The elbow of a robot arm turns on a cast aluminium journal. A rubber lip seal there needs a track that lasts and that a service shop can renew.

Datum: the shoulder at the journal's root, distances outward along the axis.

- Journal seat: 51.04 mm diameter, tolerance js7, ending at 5.5 mm. The journal is hollow, with a 43.5 mm bore.
- Next to it sits a ball bearing of 50 mm bore. Its inner ring starts at 6 mm and must be held there by this part.
- Lip seal: for a 54 mm shaft. The lip runs between 1.5 and 2.2 mm. The seal is pushed on from the bearing's side, after this part is in place.
- Motion: to and fro through 224°, at up to 410°/s.
- Grease inside, coolant splashes outside.
- No key or screw: it must stay put by its fit.
- 400 a year.

Aluminium would be grooved by the lip, so the track is a separate ring of 420 stainless steel, which can be hardened and still resists coolant. It is turned from hollow bar, hardened, then ground. The track is plunge ground, because a feed spiral would pump grease past the lip as the joint swings.

The journal and the seal leave a wall of (54 - 51) / 2 = 1.5 mm. The bore is 0.04 mm smaller than the seat. On a rigid seat that would stretch the ring by 0.04 / 51, or about 157 MPa; the hollow aluminium journal takes up nearly half of it, so the real figure is about 80 MPa. The seat may vary by 0.015 mm either way, so the bore must be ground to 51 mm within 0.01 mm either way. That leaves at least 0.015 mm of squeeze, which at a friction of 0.1 holds about 3 N m, well over the lip's drag.

At 6 mm long, the ring stands 0.5 mm past its seat, so the bearing stops against steel and not on the journal's edge.

The two ends differ. The inner one has a 0.5 mm bevel in the bore, to start the press fit. The outer one has a 20° slope from 53 to 54 mm, to lead the lip on. Alone it is too short: a 54 mm shaft should have a lead-in from about 50 mm, because the free lip is smaller than the shaft and can be cut on the 53 mm edge. With a bore of 51 mm the ring has no room for that. So the seal is fitted over a smooth plastic cap, whose bore of 50.1 mm slips over the bearing's seat. Its nose, beyond the journal's end, widens at 20° from 49 to 53.2 mm; from there the cap runs straight up to the ring and hides the 53 mm edge from the lip. It comes off before the bearing goes on. The model below is the ring alone, at its nominal sizes; the tolerance on its bore is noted beside the size.

CAD program (FreeCAD, mm):

```python
"""J3 wear sleeve."""

import math
import FreeCAD as App
import Part
from FreeCAD import Vector

RUN_GAP = 1  # between two links
LEAD_IN = 0.5
RIGHT_SEALS, SEAL_ROOM = {2: (76, 92, 4), 3: (54, 67, 4), 5: (30, 40, 4), 6: (8, 15, 3)}, 5  # between the running gap and the support bearing
TRACK_BORES = {2: 71, 3: 51, 5: 26}  # J3's is ground within 0.01 either way
TRACK_L = RUN_GAP + SEAL_ROOM
RAMP = math.tan(math.radians(20))  # of the lead-in for a lip or an O-ring


def turned(profile):
    """A solid of revolution through (diameter, place along the axis)."""
    points = [Vector(d / 2, 0, at) for d, at in profile]
    outline = Part.makePolygon(points + points[:1])
    return Part.Face(outline).revolve(Vector(0, 0, 0), Vector(0, 0, 1), 360)


def track_profiles(joint):
    """A wear sleeve's outside, from the end that meets the lip, and its bore, from the end that goes on first."""
    bore, d = TRACK_BORES[joint], RIGHT_SEALS[joint][0]
    return [(d - 2 * LEAD_IN, TRACK_L), (d, TRACK_L - LEAD_IN / RAMP), (d, 0)], [(bore + 2 * LEAD_IN, 0), (bore, LEAD_IN), (bore, TRACK_L)]


joint = 3  # its seal goes on over a fitting cap of 53.2, which hides the ring's edge from the lip

outside, inside = track_profiles(joint)

result = turned(outside + inside)
Part.show(result)
```
